- Spring-loaded catch that holds a sliding armrest in one of three places. One works on each side of the lid: 240,000 a year.
- It sits in a pocket of a plastic slider, 22.2 mm long (along the slide) and 12.4 mm wide, corner radius 1 mm. That is at its floor; each wall leans out by 0.6° toward the top.
- Datum: the pocket's centre and floor. A greased steel face slides over the pocket, 8.85 mm above the floor.
- Two coil springs stand on the floor, 6 mm before and behind the centre. They are 7 mm across and 9 mm long when free, with 1.65 N/mm each. About 4.5 N each is wanted at rest.
- The steel is 1.2 mm thick and has three notches, 6 mm long and 11.5 mm wide, 37.5 mm apart. An 8.5 mm round hole also passes over the catch.
- Leaving a notch should take 15 to 45 N for both sides together, drag included.
- -30 to 90 °C.

It rubs on greased steel at every move, so I chose PBT, which wears well there and hardly swells with damp: by less than 0.05 mm on the plate's 22 mm, where the pocket leaves 0.3 mm. PA6 is tough and wears well too, but swells by about 2% when soaked, or 0.44 mm. The plate could then jam and no longer hold the armrest.

The plate is 22 × 12 mm and fills the pocket with 0.15 mm at each end of its lower edge, so the armrest hardly rocks in its notch. It is 2.5 mm thick over the springs. That leaves them 6.35 mm, a squeeze of 2.65 mm and about 4.4 N each. A rim hangs 1.5 mm further down round the edge. It guides the plate in the pocket and keeps the springs in place.

The bump is 6 mm long, like the notch, and 0.9 mm high, so it stays within the steel's 1.2 mm. Its 20° ramps let a push on the armrest lift it out in either direction. It is 10.2 mm wide: narrow enough for the notch, and wide enough to bridge the 8.5 mm hole without dropping in.

The top edges are chamfered 0.8 mm to lead the plate under the steel.

The part in CadQuery (millimetres):

```python
"""Detent plate, of PBT: PA6 would swell and jam in the pocket.

x runs along the slide and z up toward the steel. The origin is at the plate's centre, on
the face that the springs press: 6.35 mm above the pocket's floor with the bump in a notch.
"""

import math

import cadquery as cq

RIB_DRAFT = 0.6
DETENT_L = 22
DETENT_W = 12
DETENT_T = 2.5
DETENT_RIM = 1.5
BUMP_L = 6
BUMP_H = 0.9
BUMP_RAMP = 20

outline = cq.Sketch().rect(DETENT_L, DETENT_W).vertices().fillet(1.2)
plate = (
    cq.Workplane("XY", origin=(0, 0, -DETENT_RIM))
    .placeSketch(outline)
    .extrude(DETENT_RIM + DETENT_T, taper=RIB_DRAFT)
    .faces(">Z")
    .edges()
    .chamfer(0.8)
)

bump_top = BUMP_L / 2 - BUMP_H / math.tan(math.radians(BUMP_RAMP))
bump = (
    cq.Workplane("XZ")
    .polyline(
        [
            (-BUMP_L / 2, DETENT_T),
            (BUMP_L / 2, DETENT_T),
            (bump_top, DETENT_T + BUMP_H),
            (-bump_top, DETENT_T + BUMP_H),
        ]
    )
    .close()
    .extrude(DETENT_W / 2 - 0.9, both=True)
)

pocket = (
    cq.Workplane("XY")
    .rect(DETENT_L - 2.4, DETENT_W - 3)
    .extrude(-DETENT_RIM)
    .edges("|Z")
    .fillet(1)
)

result = plate.union(bump).cut(pocket)
```
